Half of a two-finger gripper's body. The halves meet at the fingers' mid-plane, z = 0, and one drawing must serve both. Datum: x forward from the mounting screws, y across.

- Mount: cheeks bear at y = ±27, M4 screws at x = 0, z = ±10. Screw heads behind reach x = −15.2.
- Gearmotor, 22 mm square, its four edges along z rounded 2.5 mm, x = −9 to 39, cable to the rear; M6 lead screw to x = 70.
- Nut, 13.7 thick and 12 wide, its rear corners rounded 2.3 mm. With the fingers shut it widens from x = 66.2, on a 3.5 mm radius, to 21. It sweeps x = 45 to 94.5 and must stop at both ends.
- Finger links, 20 thick and 8 wide, swing outward from −2° to 75° on 3 mm pins at (84, ±17) and (100, ±7.5). A pin loads the body with up to 300 N. Pins on the nut move levers on the outer links, 18 thick, which reach back to x = 71.
- Cover plate outside, 0.8 thick: 14 wide from x = 23, ending in a 34 mm disc at x = 65.
- The screw is greased without opening the body.
- 200 a year.

The motor must not turn, the nut must slide and the pins must line up across both halves. I mill each half from 6061-T6, tumble it and anodise it.

Everything is symmetrical about the x axis except the joining screws and the grease port. One side has two counterbored M3 holes and the other two M3 threads, so a half turned over fits its twin.

The motor's pocket leaves 0.05 mm a side, and its flat walls take the torque. The nut's slot is as close and guides it. The slot's rear end stops the nut when the fingers shut, and a cross pin at x = 96 stops it when they open. With sharp edges, the slot's mouth at x = 67 would wedge the nut's shoulders 0.26 mm before that end: the nut is 12.2 wide there and the slot 12.1. So the mouth's two edges have a 0.5 mm chamfer. Where it begins, at x = 66.5, the nut is 12.03 wide and passes.

Behind the links the body is 15 mm thick per half. Around the pivots it grows to 16.5 mm, since the link slot takes 10.15 mm and the pin holes go 4 mm deeper. Half of 300 N on 3 × 4 mm is 12.5 MPa.

An M3 port in the side leads grease to the screw while the fingers are open; when they are shut, the nut covers it. A shallow recess takes the cover plate.

CAD program (CadQuery, mm):

```python
"""Gripper shell. One half of the body; the other is the same piece turned over.

The mounting screws, the brief's x = 0, lie at x = 173 here.
"""

from math import radians, tan
import cadquery as cq

YOKE_X = 173
CHEEK_SCREW = 10
GRIP_BACK, GRIP_HALF, GRIP_THICK, GRIP_HEAD, GRIP_HEAD_X = 158, 27, 15, 16.5, 236
OUTER_PIVOT = (257, 17)
INNER_PIVOT = (273, 7.5)
LINK_CORE = 14
LINK_PLATE = 2
LINK_COVER = 1
LINK_PIN = 3
FINGER_SHUT = -2
FINGER_OPEN = 75
LEVER_LEAD = -130
NUT_PIN_Y = 7
COVER_X, COVER_HALF, COVER_R, COVER, COVER_PLAY = (196, 238), 7, 17, 0.8, 0.2
GRIP_MOTOR, GRIP_MOTOR_X, SCREW_END, NUT_TAIL, NUT_NOSE, NUT_HALF = 22, (164, 212), 243, 30, 3.5, 6
PITCH = {2: 0.4, 2.5: 0.45, 3: 0.5, 4: 0.7, 5: 0.8, 6: 1, 7: 0.5, 8: 1.25, 10: 1.5, 16: 1.5}
CLEARANCE = {2: 2.4, 2.5: 2.9, 3: 3.4, 4: 4.5, 5: 5.5, 6: 6.6, 8: 9, 10: 11}
CAP_HEAD = {2: 3.8, 2.5: 4.5, 3: 5.5, 4: 7, 5: 8.5, 6: 10, 8: 13, 10: 16}


def blind_hole(plane, at, d, depth, pilot, pilot_depth):
    """Cutter for a blind hole that runs from a point along the plane's y axis."""
    return (
        cq.Workplane(plane, origin=at)
        .polyline([
            (0, 0), (d / 2, 0), (d / 2, depth),
            (pilot / 2, depth), (pilot / 2, pilot_depth), (0, pilot_depth + 0.3 * pilot),
        ])
        .close()
        .revolve(360, (0, 0, 0), (0, 1, 0))
    )


def tapped(plane, at, m, depth):
    """Threads are plain, at their major diameter."""
    return blind_hole(plane, at, m, depth, m - PITCH[m], depth + 2 * PITCH[m])


def reamed(plane, at, d, depth):
    return blind_hole(plane, at, d, depth, d - 0.2, depth + 0.5)


def mirrored(points):
    """Half an outline, closed by its image in the x axis."""
    return [*points, *((x, -y) for x, y in reversed(points))]


def prism(points, height):
    return cq.Workplane("XY").polyline(points).close().extrude(height)


def block(x0, x1, half, z0, z1):
    """A box centred on the x axis."""
    return cq.Workplane("XY").box(x1 - x0, 2 * half, z1 - z0, centered=(False, True, False)).translate((x0, 0, z0))


LINK_ROOM = LINK_CORE / 2 + LINK_PLATE + LINK_COVER + 0.15


def nut_x(finger):
    """Where the nut's pins stand when the links stand at this angle."""
    return OUTER_PIVOT[0] + (OUTER_PIVOT[1] - NUT_PIN_Y) * tan(radians(finger + LEVER_LEAD + 90))


GRIP_PINS = [*mirrored([OUTER_PIVOT, INNER_PIVOT]), (nut_x(FINGER_OPEN) + NUT_NOSE + LINK_PIN / 2, 0)]
GREASE_PORT = (221, GRIP_HALF, 4)  # it leads to the lead screw; a set screw closes it
SHELL_SCREWS = [(x, 20) for x in (188, 226)]

half, (back, front) = GRIP_MOTOR / 2 + 0.05, GRIP_MOTOR_X

# Body, with its corners rounded in pairs
part = prism(mirrored([(GRIP_BACK, -GRIP_HALF), (231, -GRIP_HALF), (243, -32.5), (263, -32.5), (282, -14)]), GRIP_HEAD)
for x, r in ((GRIP_BACK, 5), (231, 25), (243, 14), (263, 16), (282, 14)):
    part = part.edges("|Z").filter(lambda e: abs(e.Center().x - x) < 0.01).fillet(r)
part = part.cut(block(0, GRIP_HEAD_X, 40, GRIP_THICK, GRIP_HEAD + 1))

# Motor, lead screw and nut
part = part.cut(block(back - 0.05, front + 0.05, half, 0, half).edges("|Z").fillet(2.5))
part = part.cut(block(GRIP_BACK - 5, SCREW_END, 3.5, 0, 3.5))
part = part.cut(
    block(nut_x(FINGER_SHUT) - NUT_TAIL, 250, NUT_HALF + 0.05, 0, LINK_CORE / 2 - 0.1).edges("|Z").fillet(2.2)
)
# A 0.5 chamfer on the slot's mouth, at x = 240, lets the nut's shoulders in until its tail meets the slot's end.
part = part.cut(prism(mirrored([(239, 0.45 - NUT_HALF), (241, -1.55 - NUT_HALF)]), LINK_CORE / 2 - 0.1))

# Room for the links
part = part.cut(
    prism(mirrored([(240, -23), (250, -23), (250, -40), (290, -40)]), LINK_ROOM).edges("|Z and <X").fillet(4)
)

# Recess for the cover plate on the face of the gripper
keyhole = (
    block(COVER_X[0] - COVER_PLAY, COVER_X[1], COVER_HALF + COVER_PLAY, GRIP_THICK - COVER, GRIP_HEAD + 1)
    .edges("|Z and <X")
    .fillet(2 + COVER_PLAY)
    .union(
        cq.Workplane("XY", origin=(COVER_X[1], 0, GRIP_THICK - COVER))
        .circle(COVER_R + COVER_PLAY)
        .extrude(GRIP_HEAD + 1 - GRIP_THICK + COVER)
    )
)
part = part.cut(keyhole)

# Holes
part = (
    part.copyWorkplane(cq.Workplane("XY", origin=(0, 0, GRIP_THICK)))
    .pushPoints(SHELL_SCREWS)
    .cboreHole(CLEARANCE[3], CAP_HEAD[3] + 0.5, 5)
)
for x, y in SHELL_SCREWS:
    part = part.cut(tapped("XZ", (x, -y, 0), 3, 8))
for x, y in GRIP_PINS:
    part = part.cut(reamed("XZ", (x, y, LINK_ROOM), LINK_PIN, 4))
cheek_hole = tapped("XY", (YOKE_X, -GRIP_HALF, CHEEK_SCREW), 4, 8)
part = part.cut(cheek_hole).cut(cheek_hole.mirror("XZ"))
part = part.copyWorkplane(cq.Workplane("ZX", origin=GREASE_PORT)).cboreHole(2.5, 3, 5, depth=GRIP_HALF - NUT_HALF)

result = part
```
